We need 104 small punches a year, 52 for each stamping die. Standing in a row 10 mm apart, they cut 24 x 5 mm slots across a crowned aluminium slat, all at one blow. The slat is 0.5 mm thick, and its crown falls away at a 59 mm radius along the slot's 24 mm length. Each punch stands on a hard plate at height 0 and is held by a plate from 0 to 30 mm, which has a pocket 5 mm deep and 32 mm wide at its back, running under the whole row. With the die shut, the top of the crown is at 69.5 mm. The cut takes 70 N per mm of edge; on the return the strip pulls back with about 0.75 kN. Blunt punches are ground at the tip and in the end replaced.

The slot has a 58 mm edge, so each punch pushes with 4.1 kN, or 34 MPa over its 24 x 5 mm section. Standing 42.5 mm out of its plate, it would buckle only at about 70 kN even with a free tip.

An M5 thread would use up the whole 5 mm thickness, so the punch is held by a head. The neighbours leave little room sideways; the head therefore grows only along the slot, to 30 mm, and stays 5 mm thick. Its two 3 x 5 mm shoulders take the 0.75 kN pull at 25 MPa.

At the slot's ends the crown lies 1.2 mm lower. A length of 72.5 mm still passes 1.3 mm beyond the strip there. The D2 is sawn from flat stock, hardened, ground to thickness and wire cut in profile, head included.

The model, in CadQuery:

```python
"""Blade punch."""

import cadquery as cq

STRIPPER_T = 35
BACKING_T, PLATE_T = 16, 30
STROKE, RESERVE = 9.5, 4.5
TRAVEL = STROKE + RESERVE
PLATE_TOP = BACKING_T + PLATE_T
STRIPPER_Z = PLATE_TOP + TRAVEL
FACE = STRIPPER_Z + STRIPPER_T
FLUSH_H = FACE - STROKE - BACKING_T  # a tool this high is level with the stripper face when the die is shut
CUT = 1.5
HEAD_T = 5
BLADE_W, BLADE_T = 24, 5
BLADE_HEAD, BLADE_H = 30, FLUSH_H + CUT + 1.5  # longer by the crown's fall at the blade's ends
UP = (True, True, False)

blade = cq.Workplane("XY").box(BLADE_W, BLADE_T, BLADE_H, centered=UP)
head = cq.Workplane("XY").box(BLADE_HEAD, BLADE_T, HEAD_T, centered=UP)

result = blade.union(head)
```
